Gripper fingers on this robot stay parallel because each rides on a driven crank and two following links, one in front and one behind. Design the link.

The crank's pins are 29 mm apart, and the link must match that closely or the finger tilts. At both ends it turns on a ground pin of 2.96 mm. Along the pin there is 2.6 mm of room for each link, between a washer or spacer and a screw head or nut. It swings through 60 degrees.

With the grip servo stalled, a link carries up to about 50 N along its length, in tension or compression. There is grit about, and no one will oil it. Four in each robot makes 20,000 a year.

Accuracy decides this part, not strength. It is blanked from 2.5 mm 5052 aluminium, which just fills the room on the pins, and both holes are then reamed to 3.01 mm at 29 mm centres, which anodising closes to 3 mm. That leaves 0.04 mm of play on each pin. Each pin is loose in the parts that it joins, so under load the play of all the finger's pins adds up to 0.12 to 0.16 mm along the link. With the claw shut, the link's line lies only about 9 mm from the crank's, so the finger tilts by up to 0.16 / 9 = 0.018 rad, or 1 degree. Its pad is toed in by 1 degree to make up for that.

The eyes are 7.6 mm across and leave 2.3 mm of metal round each hole. The bar between them is 5.2 mm wide and blends into the eyes with a radius. At 50 N the bar sees 50 / 13 = 4 MPa, and the pin presses on its hole with 50 / (3 x 2.5) = 7 MPa. These low pressures suit a joint that runs dry.

The shape is symmetrical, so the same piece fits left and right, front and back, and can't be fitted the wrong way round. Tumbling takes off the burrs, and anodising hardens the surface. The film is 10 µm thick and no more, since about half of it grows inward into the holes: that is the 0.01 mm that the reamer allows for.

CAD program (CadQuery, mm):

```python
"""Link."""

import cadquery as cq

CLAW_T = 2.5
PIN_D = 3
CRANK_L = 29
LINK_EYE_R = 3.8
LINK_W = 5.2

eyes = [(0, 0), (CRANK_L, 0)]

link = (
    cq.Workplane("XY")
    .box(CRANK_L, LINK_W, CLAW_T, centered=(False, True, False))
    .pushPoints(eyes)
    .circle(LINK_EYE_R)
    .extrude(CLAW_T)
    .edges("|Z")
    .filter(lambda e: abs(e.Center().y) > 1)
    .fillet(LINK_EYE_R)
    .pushPoints(eyes)
    .circle(PIN_D / 2)
    .cutBlind(CLAW_T)
)

result = link
```
